A biped of 17 N weight stands, at times on one leg, on this sole, and one shape should serve both feet. Below the ankle's roll shaft, which runs fore and aft 15 mm over the floor, a bracket's underside lies 2 mm over the floor and is flat to 17 mm forward and back, where its bends begin; it has M2 threads at 15.5 and 27 outward of the shaft, 11 to front and rear. The other ankle's shaft is 68 mm away on the inner side, and the robot's weight falls midway when it stands on both feet. It slides and scuffs over tables and hard floors when turning; the foot may be up to 140 long, and 1,000 soles are needed a year.

Before a foot can lift, the weight has to lie over the other sole. I let the sole reach 24 mm inward. The bend of its rim leaves the floor 4 mm before that, so the sole bears to 20 and the weight has to move 14 mm; 20 mm still separate the two feet. Outward it reaches 53, and it is 120 long. Front and rear are alike, so the same piece turned half round fits the other foot.

The 2 mm under the bracket is the sheet's thickness, in 5052-H32. With all 17 N on the toe edge, 43 mm beyond the flat of the bracket, even a strip as narrow as the bracket, 20.5 mm, would see only 17 x 43 / (20.5 x 2² / 6) = 53 MPa and give about 0.5 mm.

The screws must not scratch the floor, so their holes are countersunk at 90 degrees from below, about 1 mm deep. Both long edges are turned up with an outer radius of 4, and slide sideways where a cut edge would catch. These rims stand 12.5 high and dip to 9 beside the ankle. Laser and brake make the shape, and the four holes are drilled afterwards.

The model, in CadQuery:

```python
"""Sole. The same for both feet: its turned-up rims dip beside the ankle."""

import cadquery as cq

THICK = 2  # the sole's sheet, which is countersunk
CORNER = 1.5
M2_HOLE = 2.4
SOLE_L, SOLE_IN, SOLE_OUT = 120, 24, 53
RIM_H, RIM_LOW, RIM_DIP, RIM_RAMP = 12.5, 9, 22, 5
SOLE_SCREWS = [(x, y) for x in (15.5, 27) for y in (-11, 11)]
SINK_D = 4.5  # ISO 10642 M2


def rounded_block(inset, radius):
    """A block as long as the sole, inset from its outer faces, with its lower long edges rounded."""
    return (
        cq.Workplane("XY", origin=((SOLE_OUT - SOLE_IN) / 2, 0, inset))
        .box(SOLE_IN + SOLE_OUT - 2 * inset, SOLE_L, RIM_H - inset, centered=(True, True, False))
        .edges("|Y and <Z")
        .fillet(radius)
    )


def mirrored(half):
    """A whole outline from its right half, listed from below."""
    return [*half, *((-x, y) for x, y in reversed(half))]


rim = (
    cq.Workplane("YZ")
    .polyline(mirrored([(SOLE_L / 2, 0), (SOLE_L / 2, RIM_LOW - THICK), (SOLE_L / 2 - RIM_RAMP, RIM_H), (RIM_DIP + RIM_RAMP, RIM_H), (RIM_DIP, RIM_LOW)]))
    .close()
    .extrude(SOLE_OUT, both=True)
    .edges("|X and (not <Z)")
    .fillet(2 * CORNER)
)

sole = rounded_block(0, 2 * THICK).cut(rounded_block(THICK, THICK)).intersect(rim)

# the screws are sunk from below
underside = cq.Workplane(cq.Plane(origin=(0, 0, 0), xDir=(1, 0, 0), normal=(0, 0, -1)))
sole = sole.copyWorkplane(underside).pushPoints(SOLE_SCREWS).cskHole(M2_HOLE, SINK_D, 90)

result = sole
```
